Top sheet of the cart's control cabinet, 20 a year. The cabinet's body is a 2 mm sheet shell, back and sides in one, 800 mm wide and 280 mm deep outside. It is open at the top, and your part closes it for good. At the front the shell's sides turn in by 23 mm each, to frame the door. The top of that door frame, also 23 mm high, is missing and belongs to you. A sheet frame for the door's seal meets the underside 34 mm behind the front.

A stack light stands on top, 337 mm left of the middle seen from above with the door side away from you, and 98 mm from the back. It has three M4 screws on a 64 mm circle and a cable that needs a 12 mm grommet hole. Someone may push it with 100 N at its top, 315 mm up. The hall is dusty.

Roof and door lintel are one piece here: a 2 mm DC01 sheet whose front edge is folded down by 23 mm. That saves a separate strip and a seam where dust could get in, and the fold stiffens the edge above the door.

The flat part is the full 800 mm wide, so it lies on the edges of the shell's back and sides and can be welded along them. The fold begins 4 mm behind the front, and the turned-in sides are only 2 mm thick. A flat part that ends where the fold begins leaves a slit 2 mm wide and some 21 mm long open at each front corner, ahead of the frame for the door's seal. So at both ends of the fold the flat part runs 4 mm further, out to the front, and lies on the turned-in sides too. A relief cut 1 mm wide parts it from the fold there, and the weld closes the cut. The folded strip is only 753.4 mm wide. The shell's turned-in sides leave 754 mm between them, so 0.3 mm stays at each end for the weld.

The light's holes are laser-cut with the outline: 12 mm for the grommet and three of 4.5 mm for the M4 screws. A push of 100 N at 315 mm makes 32 N m, some 0.7 kN at one screw with a nut beneath; how far the 2 mm sheet gives there is to be tested.

Sheet of the shell's own thickness welds to it evenly, and the whole cabinet is powder coated afterwards.

The part in CadQuery (millimetres):

```python
"""Cabinet roof."""

import cadquery as cq

LENGTH = 2200
CAB_W = 800
CAB_D = 280
CAB_T = 2
CAB_RIM = 23
LID_RELIEF = 1  # cut at each end of the fold, and closed by the weld
CAB_Y = LENGTH / 2 - CAB_D
LIGHT_X = -337
LIGHT_Y = 918
LIGHT_PCD = 64
GROMMET_HOLE = 12
CLEAR = {4: 4.5, 5: 5.5, 6: 6.6, 8: 9, 10: 11, 12: 13.5, 14: 15.5, 16: 17.5, 20: 22}  # clearance holes, ISO 273
SIDES = (-1, 1)


def cabinet_lid():
    """Roof or floor, its outside on z = 0, with the strip of the door frame folded down at its front."""
    lid = (
        cq.Workplane("YZ")
        .moveTo(CAB_D, -CAB_RIM)
        .lineTo(CAB_D, -2 * CAB_T)
        .tangentArcPoint((-2 * CAB_T, 2 * CAB_T))
        .lineTo(0, 0)
        .lineTo(0, -CAB_T)
        .lineTo(CAB_D - 2 * CAB_T, -CAB_T)
        .tangentArcPoint((CAB_T, -CAB_T))
        .lineTo(CAB_D - CAB_T, -CAB_RIM)
        .close()
        .extrude(CAB_W / 2 - CAB_RIM - 0.3, both=True)
    )
    flat = cq.Workplane("XY", origin=(0, 0, -CAB_T)).box(
        CAB_W, CAB_D - 2 * CAB_T, CAB_T, centered=(True, False, False)
    )
    ear = CAB_RIM + 0.3 - LID_RELIEF  # beside the fold the flat part runs out to the front, over the shell's turned-in sides
    ears = (
        cq.Workplane("XY")
        .pushPoints([(s * (CAB_W - ear) / 2, CAB_D / 2) for s in SIDES])
        .rect(ear, CAB_D)
        .extrude(-CAB_T)
    )
    return lid.union(flat).union(ears)


light_holes = (
    cq.Workplane("XY", origin=(LIGHT_X, LIGHT_Y - CAB_Y, 0))
    .circle(GROMMET_HOLE / 2)
    .polarArray(LIGHT_PCD / 2, 90, 360, 3)
    .circle(CLEAR[4] / 2)
    .extrude(-CAB_T)
)

result = cabinet_lid().cut(light_holes)
```
